This flat frame carries the motors, electronics and battery of a 92 g quadcopter that is crashed often; 3,000 are needed a year. From its centre, the motors stand at (±31.8, ±31.8) mm, each held from below by three M1.4 screws on a 6.6 mm circle, one of them on the outward diagonal, with a 2.9 mm clip and shaft end reaching 1.6 mm below its foot and a 13.5 mm bell above; four M2 countersunk screws rise through press nuts (3.06 mm knurl) at (0, ±18) and (±18, 0), and the battery holder's T-heads, 9.6 x 2.6 mm on 4.2 mm wide necks, enter from below at (±8.8, 0), with 1.8 mm between shoulder and head. Each motor lifts 1 N, the battery pulls down 2.2 N, and a knock can put 12 N on the front post.

The frame must be light, yet hold press nuts and take knocks. I rout it from 7075-T6 sheet, which grips a knurl without splitting as a laminate can.

Thickness is boxed in: the shaft ends need 1.6 mm and the holder's necks allow 1.8 mm, so it is 1.7 mm. Arms 3 mm wide then see about 17 MPa at 1 N (25 N mm / 1.45 mm³). Bars 2 mm wide tie the motors together, and windows remove the rest.

Horns end 8.4 mm from each motor's axis, 1.65 mm beyond the bell, so they take a hard knock on the corner before it does. Each keyhole is a 2.8 mm slot with a 4.6 mm round seat: the head passes along the slot, and the neck then sits in the round. The cut-outs' 1.05 mm corners suit a 2 mm cutter. The post holes are 3 mm, countersunk to 4 mm from below, so the heads lie flush. A hard landing on one arm can still bend it.

The model, in FreeCAD:

```python
"""Frame plate."""

import math
import FreeCAD as App
import Part
from FreeCAD import Vector

WHEELBASE = 90
MOTOR_XY = WHEELBASE / 2 / math.sqrt(2)
STACK_PITCH = 25.5  # whoop board pattern, turned 45 degrees
STACK_R = STACK_PITCH / math.sqrt(2)
STACK = [(0, -STACK_R), (STACK_R, 0), (-STACK_R, 0), (0, STACK_R)]
ROTORS = [("rear right", 135, 41, 1), ("front right", 225, 138, -1), ("front left", 315, 46, 1), ("rear left", 45, 123, -1)]
PLATE_T = 1.7
ARM_W, BAR_W, SPOKE_W = 3, 2, 1.5
BAR_IN, BAR_OUT = MOTOR_XY - BAR_W / 2, MOTOR_XY + BAR_W / 2
CENTRE_HALF = 15
HORN_TIP, HORN_W = 8.4, 3.4
CLIP_RELIEF_D = 3.4
MOTOR_PCD = 6.6
MOTOR_HOLE_D = 1.5
STACK_SINK_D = 4
NUT_HOLE_D = 3
WINDOW_Y = 8.6
SLOT_AT, SLOT_L, SLOT_W = 11.6, 13, 2.3
KEY_X, KEY_SEAT_D, KEY_IN, KEY_OUT, KEY_W = 8.8, 4.6, 3.2, 14.2, 2.8  # keyholes of the battery holder
LIGHT_Y, LIGHT_D = 5.6, 3.4
CUTOUT_R = 1.05  # just over the radius of a 2 mm cutter


def polar(r, angle):
    return r * math.cos(math.radians(angle)), r * math.sin(math.radians(angle))


def turned(corners, angle):
    c, s = polar(1, angle)
    return [(x * c - y * s, x * s + y * c, r) for x, y, r in corners]


def rounded(corners):
    """The face inside corners (x, y, radius)."""
    arcs, edges = [], []
    for before, (x, y, r), after in zip([corners[-1], *corners], corners, [*corners[1:], corners[0]]):
        at = Vector(x, y, 0)
        a = (Vector(before[0], before[1], 0) - at).normalize()
        b = (Vector(after[0], after[1], 0) - at).normalize()
        half = a.getAngle(b) / 2
        middle = at + (a + b).normalize() * (r / math.sin(half) - r)
        arcs.append((at + a * (r / math.tan(half)), middle, at + b * (r / math.tan(half))))
    for p, q in zip(arcs, [*arcs[1:], arcs[0]]):
        edges.append(Part.Arc(*p).toShape())
        if (p[2] - q[0]).Length > 1e-6:
            edges.append(Part.LineSegment(p[2], q[0]).toShape())
    return Part.Face(Part.Wire(edges))


def plate_outline():
    tip, side = MOTOR_XY + HORN_TIP / math.sqrt(2), HORN_W / 2 / math.sqrt(2)
    half = [(25.6, BAR_OUT, 2), (28.2, 35.1, 2), (31.4, 34.3, 1.5), (tip - side, tip + side, 1.6)]
    corner = half + [(y, x, r) for x, y, r in reversed(half)]
    return [p for k in range(4) for p in turned(corner, -90 * k)]


def plate_windows():
    """Eight windows between arms, spokes and bars; the front bar has a broad root."""
    arm, spoke, windows = ARM_W / math.sqrt(2), SPOKE_W / 2, []
    for angle in (0, 90, 180, 270):
        root = (8.4, BAR_IN, 3) if angle == 180 else (3.4, BAR_IN, 1.5)
        half = [(spoke, 21.8, 1.2), (3.1, 20.2, 2.5), (5.2, CENTRE_HALF, 4), (CENTRE_HALF - arm, CENTRE_HALF, 4), (BAR_IN - arm, BAR_IN, 1.2), root, (spoke, 27.3, 2.5)]
        windows += [turned(half, angle), turned([(-x, y, r) for x, y, r in reversed(half)], angle)]
    return windows


def plate_cutouts():
    arm, r = ARM_W / math.sqrt(2), CUTOUT_R
    fork = [(3.3, BAR_OUT - 0.7, r), (-3.3, BAR_OUT - 0.7, r), (0, 28.4, r)]
    middle = [(0, arm, r), (WINDOW_Y - arm, WINDOW_Y, r), (arm - WINDOW_Y, WINDOW_Y, r)]
    slot = [(x * SLOT_L / 2, SLOT_AT + y * SLOT_W / 2, r) for x, y in ((1, -1), (1, 1), (-1, 1), (-1, -1))]
    key = [(KEY_IN, -KEY_W / 2, r), (KEY_OUT, -KEY_W / 2, r), (KEY_OUT, KEY_W / 2, r), (KEY_IN, KEY_W / 2, r)]
    return [turned(fork, a) for a in (0, 90, 270)] + [turned(shape, a) for a in (0, 180) for shape in (middle, slot, key)]


def holes(centres, diameter):
    return [Part.makeCylinder(diameter / 2, PLATE_T, Vector(x, y, 0)) for x, y in centres]


KEY_SEATS = [(s * KEY_X, 0) for s in (1, -1)]
LIGHT_HOLES = [(s * SLOT_AT, t * LIGHT_Y) for s in (1, -1) for t in (1, -1)]
MOTOR_CENTRES = [polar(WHEELBASE / 2, arm) for _, arm, _, _ in ROTORS]
MOTOR_HOLES = [(x + polar(MOTOR_PCD / 2, arm + a)[0], y + polar(MOTOR_PCD / 2, arm + a)[1]) for (x, y), (_, arm, _, _) in zip(MOTOR_CENTRES, ROTORS) for a in (0, 120, 240)]

up = Vector(0, 0, PLATE_T)
plate = rounded(plate_outline()).extrude(up)
plate = plate.cut([rounded(corners).extrude(up) for corners in plate_windows() + plate_cutouts()])
plate = plate.cut(holes(MOTOR_CENTRES, CLIP_RELIEF_D) + holes(MOTOR_HOLES, MOTOR_HOLE_D))
plate = plate.cut(holes(KEY_SEATS, KEY_SEAT_D) + holes(LIGHT_HOLES, LIGHT_D))

# 90 degree countersinks on the underside
sink_depth = (STACK_SINK_D - NUT_HOLE_D) / 2
sinks = [Part.makeCone(STACK_SINK_D / 2, NUT_HOLE_D / 2, sink_depth, Vector(x, y, 0)) for x, y in STACK]
plate = plate.cut(holes(STACK, NUT_HOLE_D)).cut(sinks)

result = plate.removeSplitter()
Part.show(result)
```
